Please design the lid over one belt drive on a welding robot's forearm. It keeps spatter, dust and mist off the belt, and takes knocks from workpieces.

Seen square on, with the wrist axis as origin, x forward and z up, the forearm's rim wraps these circles (x, z, radius; minus means hollow): (0, 0, 63), (-42, 163, -100), (-250, 72, 30), (-376, 86, 15), (-438, 62, 14), (-438, 28, 14), (-274, -186, -200), (-80, -68, -35).

The rim is 6 mm wide and carries a rubber gasket, 1 mm thick when squeezed. M4 holes, each in an 11 mm boss that widens the rim inward, are at (-30, 57), (-254, 95), (-444.5, 65.5), (-443, 22.5), (-277, 20.5), (-54.5, -35) and (55, -13).

Above the gasket, the belt's two shaft ends rise 12.5 mm, at (0, 0) and (-345.2, 58). They turn at up to 4000 rpm.

The lid may stand 25 mm proud at most, with nothing that catches. 300 a year.

A knock-proof lid with this outline and a flat sealing edge suits a casting. A356 in sand needs only a pattern at 300 a year, and a 5 mm wall fills well and stands a blow. It is cast with its rim down, as dross and gas rise away from the sealing edge, and one setting then faces the whole of it.

The lid is 19 mm high, which leaves 14 mm inside. That clears the shaft ends by only 1.5 mm, so a 30 mm pocket over each, 1.5 mm deep, doubles the gap and still leaves 3.5 mm of wall.

The lower 6 mm follows the forearm's outline. Above it the side steps in by about 1 mm and leans slightly for draft, and the top edge has an 11 mm radius, so nothing catches.

The seven screws lie in scallops in the edge, with their heads bearing 6 mm above the gasket. They stay below the surface, and the casting wraps round each scallop on the inside, so the holes stay outside the belt room.

The model, in build123d:

```python
"""Far cover. Its gasket face lies at z = 0 and its outside faces +z. The brief's x and z are x and y here, with the wrist axis at x = 1036, y = 0."""

import functools
import math
from typing import NamedTuple
from build123d import *

FORE_LENGTH = 1036  # x of the wrist axis (J5), counted from the elbow axis (J3)
STOCK = 3  # machining allowance on castings
METRIC = {3: (0.5, 3.4, 5.5, 2.5), 4: (0.7, 4.5, 7, 3), 5: (0.8, 5.5, 8.5, 4), 6: (1, 6.6, 10, 5), 8: (1.25, 9, 13, 6),
          10: (1.5, 11, 16, 8), 12: (1.75, 13.5, 18, 10), 16: (2, 18, 24, 14)}
DRILL_POINT = 0.182
GLAND_PITCH = 1.5  # cable glands, M20 to M32
CUT = Mode.SUBTRACT


def along_z(x=0, y=0):
    return Plane((x, y, 0))


Z = along_z()


def polar(r, angle):
    return r * math.cos(math.radians(angle)), r * math.sin(math.radians(angle))


def side_on(points):
    """(x, z) points as coordinates of the axis Y."""
    return [(x, -z) for x, z in points]


def rounded(points):
    """A face through corners (u, v) or (u, v, radius)."""
    corners, turns = [Vector(*p[:2]) for p in points], []
    for k, p in enumerate(points):
        here = corners[k]
        a, b = (corners[k - 1] - here).normalized(), (corners[(k + 1) % len(points)] - here).normalized()
        r, half = p[2] if len(p) > 2 else 0, math.radians(a.get_angle(b)) / 2
        turns.append([here + a * (r / math.tan(half)), here + (a + b).normalized() * (r / math.sin(half) - r), here + b * (r / math.tan(half))] if r else [here])
    return joined(turns)


def wrapped(circles, inset=0):
    """A face whose edge runs anticlockwise round circles (u, v, radius); a negative radius is a hollow."""
    circles, normals, turns = [(Vector(u, v), r - inset) for u, v, r in circles], [], []
    for (a, ra), (b, rb) in zip(circles, circles[1:] + circles[:1]):
        normals.append(math.degrees(math.atan2((b - a).Y, (b - a).X) - math.acos((ra - rb) / (b - a).length)))
    for k, (c, r) in enumerate(circles):
        first = normals[k - 1]
        sweep = (normals[k] - first) % 360 - 360 * (r < 0)
        turns.append([c + Vector(*polar(r, first + sweep * t)) for t in (0, 0.5, 1)])
    return joined(turns)


def joined(turns):
    edges = []
    for turn, following in zip(turns, turns[1:] + turns[:1]):
        if len(turn) == 3:
            edges.append(Edge.make_three_point_arc(*turn))
        if (turn[-1] - following[0]).length > 1e-6:
            edges.append(Edge.make_line(turn[-1], following[0]))
    return Face(Wire(edges))


def oblong(u0, v0, u1, v1, r=0):
    return rounded([(u0, v0, r), (u1, v0, r), (u1, v1, r), (u0, v1, r)])


def level(axis, at):
    """The sketch plane square to "x" (y, z), "y" (x, z) or "z" (x, y)."""
    return {"x": Plane.YZ.offset(at), "y": Plane.XZ.offset(-at), "z": Plane.XY.offset(at)}[axis]


def spun(axis, profile):
    return Solid.revolve(axis.location * (Plane.XZ * rounded(profile)), 360, Axis(axis.origin, axis.z_dir))


def spin(axis, profile, mode=Mode.ADD):
    """Revolves a profile of (radius, level[, corner radius]) about an axis."""
    revolve(axis.location * (Plane.XZ * rounded(profile)), Axis(axis.origin, axis.z_dir), mode=mode)


def blend(part, where, radius):
    """Rounds the edges that a test on their middle point picks."""
    fillet([e for e in part.edges() if where(e @ 0.5)], radius)


class Bore(NamedTuple):
    """A machined round from level mouth to level floor. core: already open; spigot: left standing; fit: a seat, with its lead-in."""
    axis: Plane
    d: float
    mouth: float
    floor: float
    core: float = 0
    fit: bool = False
    spigot: float = 0

    def solids(self):
        r, up, inner = self.d / 2, math.copysign(1, self.mouth - self.floor), self.spigot / 2
        rim = [(r, self.mouth - up * LEAD), (r + LEAD, self.mouth)] if self.fit else [(r, self.mouth)]
        return [spun(self.axis, [(inner, self.floor), (r, self.floor), *rim, (inner, self.mouth)])]


class Flat(NamedTuple):
    """A milled rectangle (u0, v0, u1, v1) with the cutter's radius in its corners."""
    axis: Plane
    area: tuple
    mouth: float
    floor: float
    r: float = 10

    def solids(self):
        return [Solid.extrude(self.axis.offset(self.floor) * oblong(*self.area, self.r), self.axis.z_dir * (self.mouth - self.floor))]


class Holes(NamedTuple):
    """kind: drill, spot (flat-bottomed), tap or ream. Blind ones end in the drill's point. sink: (diameter, level) of a counterbore."""
    axis: Plane
    at: list
    d: float
    mouth: float
    floor: float
    kind: str = "drill"
    blind: bool = False
    sink: tuple = None
    point: float = DRILL_POINT

    @property
    def up(self):
        return math.copysign(1, self.mouth - self.floor)

    @property
    def pitch(self):
        return METRIC.get(self.d, [GLAND_PITCH])[0]

    @property
    def pilot(self):
        """Diameter and end of the drilled hole."""
        if self.kind == "tap":
            return round(self.d - self.pitch, 2), self.floor - self.up * 2 * self.pitch * self.blind
        if self.kind == "ream":
            return round(self.d - 0.15, 2), self.floor - self.up * self.blind
        return self.d, self.floor

    def solids(self):
        r, (pilot, end) = self.d / 2, self.pilot
        pilot = self.d if self.kind == "ream" else pilot
        profile = [(0, self.mouth)] + ([(self.sink[0] / 2, self.mouth), (self.sink[0] / 2, self.sink[1]), (r, self.sink[1])] if self.sink else [(r, self.mouth)])
        profile += [(r, self.floor), (pilot / 2, self.floor), (pilot / 2, end)] if self.kind == "tap" and self.blind else [(r, end)]
        profile += [(0, end - self.up * pilot * self.point * self.blind)]
        hole = spun(Z, profile)
        return [hole.moved(self.axis.location * Pos(u, v)) for u, v in self.at]

    def threads(self):
        ends = lambda u, v: [tuple(self.axis.from_local_coords((u, v, w))) for w in (self.mouth, self.floor)]
        return [{"male": False, "d": self.d, "pitch": self.pitch, **dict(zip(("from", "to"), ends(u, v)))} for u, v in self.at if self.kind == "tap"]


class Screws(NamedTuple):
    """A set of cap screws: their heads bear at level head, and their thread begins at level face."""
    axis: Plane
    at: list
    m: int
    length: int
    head: float
    face: float

    @property
    def up(self):
        return math.copysign(1, self.head - self.face)

    def tapped(self, through=None):
        tip = self.head - self.up * (self.length + 2 * METRIC[self.m][0])
        return Holes(self.axis, self.at, self.m, self.face, tip if through is None else through, "tap", through is None)

    def clear(self, top=None, to=None):
        """Their clearance holes, counterbored from the level top."""
        sink = None if top is None else (METRIC[self.m][2] + 1 + (self.m > 10), self.head)
        return Holes(self.axis, self.at, METRIC[self.m][1], self.head if top is None else top, self.face if to is None else to, sink=sink)

    def clear_from_behind(self):
        return Holes(self.axis, self.at, METRIC[self.m][1], self.face, self.head)

    def spot_faces(self, d):
        """Seats for their heads in a cast face."""
        return Holes(self.axis, self.at, d, self.head + self.up * (STOCK + 1), self.head, "spot")

    def places(self):
        return [self.axis.location * Pos(u, v, self.head) * Rot(0 if self.up > 0 else 180, 0, 0) for u, v in self.at]


GASKET_T = 1
LEAD = 0.8  # lead-in chamfer of the seats


def machine(cuts):
    """Takes seats, flats and holes out of the part that is being built."""
    if cuts:
        add([solid for cut in cuts for solid in cut.solids()], mode=CUT)


J5_MOTOR_X, J6_MOTOR_X, WRIST_MOTOR_Z = 690.8, 760.2, 58  # for belts of 800 and 725
TINE_R = 63
COVER_HEIGHT = 19
COVER_WALL = 5
COVER_LIP, LIP_CHAMFER, SCALLOP_FLOOR = 6, 0.5, 9  # the low rim round a belt cover, its broken edge, and the hollows in which its screws lie
TINE = [(FORE_LENGTH, 0, TINE_R), (994, 163, -100), (786, 72, 30), (660, 86, 15), (598, 62, 14), (598, 28, 14), (762, -186, -200), (956, -68, -35)]
COVER_SCREWS_AT = [(1006, 57), (782, 95), (591.5, 65.5), (593, 22.5), (759, 20.5), (981.5, -35), (1091, -13)]
COVER_SCREWS = Screws(Z, COVER_SCREWS_AT, 4, 16, 6, -GASKET_T)
NEAR_COVER_SCREWS, FAR_COVER_SCREWS = COVER_SCREWS._replace(at=side_on(COVER_SCREWS_AT)), COVER_SCREWS


@functools.cache
def cover_casting(hand):
    """A belt cover lying on its rim; hand is 1 for the far side and -1 for the near one."""
    with BuildPart() as cover:
        loft([level("z", z) * wrapped(TINE, inset) for z, inset in ((-STOCK, 0), (COVER_LIP - LIP_CHAMFER, 0.3), (COVER_LIP, 0.3 + LIP_CHAMFER))], ruled=True)
        loft([level("z", z) * wrapped(TINE, inset) for z, inset in ((COVER_LIP, 1.5), (COVER_HEIGHT, 2))], ruled=True)
        blend(cover, lambda p: p.Z > COVER_HEIGHT - 0.1, 11)
        with BuildPart(mode=CUT) as room:
            loft([level("z", -STOCK - 1) * wrapped(TINE, 5.5), level("z", COVER_HEIGHT - COVER_WALL) * wrapped(TINE, 6.5)], ruled=True)
            blend(room, lambda p: p.Z > COVER_HEIGHT - COVER_WALL - 0.1, 6)
            for x, y in COVER_SCREWS_AT:
                spin(along_z(x, y), [(0, -STOCK - 2), (6, -STOCK - 2), (6.5, COVER_LIP, 2), (10.5, COVER_LIP + 1.5), (14, COVER_HEIGHT), (0, COVER_HEIGHT)], CUT)
        for x, y in COVER_SCREWS_AT:
            spin(along_z(x, y), [(0, SCALLOP_FLOOR), (6, SCALLOP_FLOOR, 2), (10.5, COVER_HEIGHT + 1), (0, COVER_HEIGHT + 1)], CUT)
        if hand < 0:
            mirror(about=Plane.XZ, mode=Mode.REPLACE)
    return cover.part


def cover_cuts(hand):
    screws = FAR_COVER_SCREWS if hand > 0 else NEAR_COVER_SCREWS
    low, high = sorted((-76 * hand, 114 * hand))
    shafts = [(FORE_LENGTH, 0), (J5_MOTOR_X if hand > 0 else J6_MOTOR_X, WRIST_MOTOR_Z)]
    return [Flat(Z, (570, low, 1112, high), -STOCK - 1, 0), screws.clear(COVER_HEIGHT, to=0),
            *[Bore(along_z(x, y * hand), 30, COVER_HEIGHT - COVER_WALL - 2, COVER_HEIGHT - 3.5) for x, y in shafts]]  # room for the shaft ends


def up(z):
    return Pos(0, 0, z)


blank = cover_casting(1)
cuts = cover_cuts(1)

with BuildPart() as piece:
    add(blank)
    machine(cuts)

result = piece.part
```
